Background: a servo stator has twelve teeth, each wound by needle with 72 turns of 0.45 mm wire. One part on each end of the steel stack carries the turns round the tooth ends and keeps them in place.
- Radii are from the motor's axis, heights from the steel.
- Teeth: 4.6 mm wide, from radius 18.5 mm outward.
- Coil: from radius 19.7 to 27.5 mm; it builds up 1.8 mm at the inner end and 3.9 mm at the outer.
- Slot films stand 2.5 mm out of the steel; the turns must clear their ends.
- The steel has three 2 mm holes at radius 29.5 mm, on tooth centres 120° apart.
- At one end a splice carrier lands on the part. Its three tabs, 3 mm wide and 1.5 mm deep, lie at radius 29.2 to 30.4 mm, each 30° on from a hole.
- The housing bore is 63 mm; height is limited to 10.5 mm.
- A pin that keys the steel already stands in the housing, its tip at radius 30.8 mm. The part on the leading end must pass it as the wound stator goes in.
- 200 V, flame-retardant, housing at about 80 °C.
- 20,000 a year, the same part for both ends.

The wire has to turn at each tooth without being nicked and without sliding off. Each tooth therefore gets a crown 3.5 mm high with edges rounded to 1.2 mm, well above the wire's own 0.45 mm. This lifts the turns 1 mm past the slot films.

At the inner end a lip rises to 6.2 mm, since the coil there reaches 3.5 + 1.8 = 5.3 mm. Outside, a continuous wall rises to 9.5 mm against a coil of 7.4 mm and joins all twelve crowns into one piece. At 61 mm across it passes the housing bore with 1 mm to spare each side, but the pin's tip with only 30.8 - 30.5 = 0.3 mm, so the wall can't grow outward.

Flame-retardant PBT with 30% glass insulates and keeps its shape in the heat; injection moulding forms everything at once. The crowns are cored from below to even the walls. Three tapered pegs, 1.8 mm at the root, enter the steel's holes. Three 3.2 mm notches in the wall take the carrier's tabs.

The model, in CadQuery:

```python
"""Coil insulator."""

import cadquery as cq

SLOTS = 12
TOOTH_W = 4.6
PEG_D, PEG_R, PEG_H = 2, 29.5, 2
INSULATOR_T, INSULATOR_H, INSULATOR_D, WALL_R = 1.2, 9.5, 61, 29.2
CROWN_H, LIP_H, TAB_W, TAB_H, TAB_ANGLE = 3.5, 6.2, 3, 1.5, 30
COIL_IN = 19.7

CROWN_SIDE = CROWN_H - INSULATOR_T

rim, lip_at, half = INSULATOR_D / 2, COIL_IN - INSULATOR_T, TOOTH_W / 2

# An outer wall and a lip at each tooth keep the turns in place
wall = (
    cq.Workplane("XZ")
    .polyline([(WALL_R, 0), (rim, 0), (rim, CROWN_SIDE), (rim - 0.1, INSULATOR_H), (WALL_R + 0.1, INSULATOR_H), (WALL_R, CROWN_SIDE)])
    .close()
    .revolve(360, (0, 0, 0), (0, 1, 0))
)
lip = (
    cq.Workplane("XY", origin=(lip_at + INSULATOR_T / 2, 0, CROWN_SIDE))
    .rect(INSULATOR_T, TOOTH_W)
    .extrude(LIP_H - CROWN_SIDE, taper=1)
)

# The turns bend over a rounded crown, which is cored from below
core, end = half - INSULATOR_T, WALL_R - INSULATOR_T
hollow = (
    cq.Workplane("XY", origin=((COIL_IN + end) / 2, 0, 0))
    .placeSketch(cq.Sketch().rect(end - COIL_IN, 2 * core).vertices().fillet(0.6))
    .extrude(CROWN_SIDE, taper=1)
    .faces(">Z")
    .edges()
    .fillet(0.4)
)
crown = (
    cq.Workplane("XY", origin=(lip_at, 0, 0))
    .box(PEG_R - lip_at, TOOTH_W, CROWN_H, centered=(False, True, False))
    .edges("|X and >Z")
    .fillet(INSULATOR_T)
    .union(lip)
    .cut(hollow)
)
crowns = cq.Workplane("XY").polarArray(0, 0, 360, SLOTS).eachpoint(lambda loc: crown.val().moved(loc))

peg = cq.Solid.makeCone(PEG_D / 2 - 0.25, PEG_D / 2 - 0.1, PEG_H, pnt=cq.Vector(0, 0, -PEG_H))
pegs = cq.Workplane("XY").polarArray(PEG_R, 0, 360, 3).eachpoint(lambda loc: peg.moved(loc))

# Notches for the splice carrier's tabs
notches = (
    cq.Workplane("XY", origin=(0, 0, INSULATOR_H))
    .polarArray(PEG_R, TAB_ANGLE, 360, 3)
    .rect(2 * TAB_W, TAB_W + 0.2)
    .extrude(-(TAB_H + 0.2))
)

result = wall.union(crowns).union(pegs).cut(notches)
```
